A toy drone's camera and its tilt servo are laid into the lower shell from above. One part must keep both there. Datum: ground z 0, y aft from the centre of the craft, x 0 on the centre line; millimetres.

- Shell: two bosses with faces at z 39.6, at (±8.5, −41.2), for 1.7 × 6 screws.
- Camera journals: Ø5.2, centre y −52.5, z 32.5, reaching from x ±10.9 to ±13.6. They lie in slots open at the top, at least 5.4 wide, that start at x ±11.4. They must stay free to turn.
- Servo: x 14.2 to 27.2, y −56.6 to −40.6, top at z 36.6. It must not lift or twist under 20 mN·m.
- Camera housing: top at z 39.1.
- Camera flex: within x ±4, out of the housing's back. When the camera tilts 90° to look down, the flex comes up over the housing's top and needs room there.
- Lamp leads cross above z 42.5.
- 100,000 a year.

All three things to be held lie below one plane, so a flat plate with three ribs does it. It is moulded in ABS, 1.2 mm thick, and rests on the two bosses at z 39.6, clear of the camera.

Two ribs, 5.1 mm wide, enter the bearing slots and stop 0.12 mm above the journals. They close the bearings without gripping them.

The third rib reaches down to the servo's top at z 36.6 and touches it. It runs 12.4 mm along the servo, so that it resists twisting as well as lifting.

The plate extends further on the servo's side, to x 23.2, and is open over the middle of the camera, from x −6 to 6, so that the flex can rise there when the camera looks down. All ribs point down, so the mould simply opens and shuts.

The model, in CadQuery:

```python
"""Camera clamp. Closes the camera's two bearings, and holds the servo down."""

import math
import cadquery as cq

RIB_DRAFT = 0.6
BIG_CLEAR = 1.9
PIVOT_Y = -52.5
PIVOT_Z = 32.5
BAY_HALF, BAY_BACK = 11.4, -43.9  # the camera's bay
CHEEK_X = (13.8, 16.8)
TRUNNION_D = 5.2
SERVO_X = 14.2
SERVO = (13, 16, 8.2)
CLAMP_Z, CLAMP_SCREW = 39.6, (8.5, -41.2)


def lean(height, draft):
    return abs(height) * math.tan(math.radians(draft))


def slab(x0, x1, y0, y1, z0, z1, draft=RIB_DRAFT):
    """A prism that narrows from z0 to z1."""
    by = lean(z1 - z0, draft)
    return (
        cq.Workplane("XY", origin=((x0 + x1) / 2, (y0 + y1) / 2, z0))
        .rect(x1 - x0, y1 - y0)
        .workplane(offset=z1 - z0)
        .rect(x1 - x0 - 2 * by, y1 - y0 - 2 * by)
        .loft(ruled=True)
    )


r, rear, reach = TRUNNION_D / 2, CLAMP_SCREW[1] + 2.6, SERVO_X + 9

plate = (
    cq.Workplane("XY", origin=(0, 0, CLAMP_Z))
    .polyline([
        (-CHEEK_X[0], PIVOT_Y - 3.5), (-6, PIVOT_Y - 3.5), (-6, BAY_BACK), (6, BAY_BACK), (6, PIVOT_Y - 3.5), (reach, PIVOT_Y - 3.5),
        (reach, rear), (-CHEEK_X[0], rear),
    ])
    .close()
    .extrude(1.2)
    .edges("|Z")
    .fillet(1)
    .faces(">Z")
    .workplane(origin=(0, 0, 0))
    .pushPoints([CLAMP_SCREW, (-CLAMP_SCREW[0], CLAMP_SCREW[1])])
    .hole(BIG_CLEAR)
)

pad = slab(BAY_HALF + 0.1, BAY_HALF + 1.3, PIVOT_Y - r + 0.05, PIVOT_Y + r - 0.05, CLAMP_Z, PIVOT_Z + r + 0.12)
rib = slab(SERVO_X + 5, SERVO_X + 6, PIVOT_Y - 2.5, rear - 4, CLAMP_Z, PIVOT_Z + SERVO[2] / 2)

result = plate.union(pad).union(pad.mirror("YZ")).union(rib)
```
